Each end of a small hardened gear shaft needs a bearing in a servo's aluminium case, which makes two per servo and 4,000 a year. Measured from the mouth of its seat, each bearing has a blind bore of 3.5 mm H7, 2.4 mm deep; the shaft's journal is 1.97 mm across and 2.3 mm long with a 0.3 mm end chamfer, and its hardened shoulder floats between 0.1 and 0.2 mm from the mouth and must never rub on the aluminium. The worse of the two ends carries 135 N at peak torque, the shaft reaches 1,500 rpm and reverses often, and grease is put in once, at assembly.

A 1.97 mm journal in a 3.5 mm seat leaves about 0.75 mm of wall, so this is a plain bush. Phosphor bronze runs well against hardened steel with one greasing. Between the chamfers at least 1.7 mm of journal bears, so the peak pressure is 135 / (1.97 x 1.7) = 40 MPa.

The bore is reamed to 2.0 mm, for 0.03 mm of play. Pressing the bush in closes it by an estimated 0.011 mm at most, which has to be checked with a gauge.

The outside is 3.53 mm to h7. Against the H7 seat it is 0.006 to 0.030 mm tight, so it holds at both ends of the tolerances.

At 2.5 mm long, the bush stands 0.1 mm out of its seat, and the shaft's shoulder runs on bronze. A 0.2 mm chamfer outside the lower end leads it into the seat, and one inside the upper end leads the journal in.

The part in CadQuery (millimetres):

```python
"""Bell bush. It stands on the end that is pressed in first: z = 0 is the floor of its seat, and the seat's mouth is at z = 2.4."""

import cadquery as cq

SMALL_LEAD_IN = 0.2
JOURNAL_D = 2.0
BELL_BUSH = (JOURNAL_D, 3.5, 2.5)
BUSH_PRESS = 0.03

bore, outside, height = BELL_BUSH

result = (
    cq.Workplane("XY")
    .circle((outside + BUSH_PRESS) / 2)
    .extrude(height)
    .faces("<Z")
    .edges()
    .chamfer(SMALL_LEAD_IN)
    .faces(">Z")
    .workplane()
    .cskHole(bore, bore + 2 * SMALL_LEAD_IN, 90)
)
```
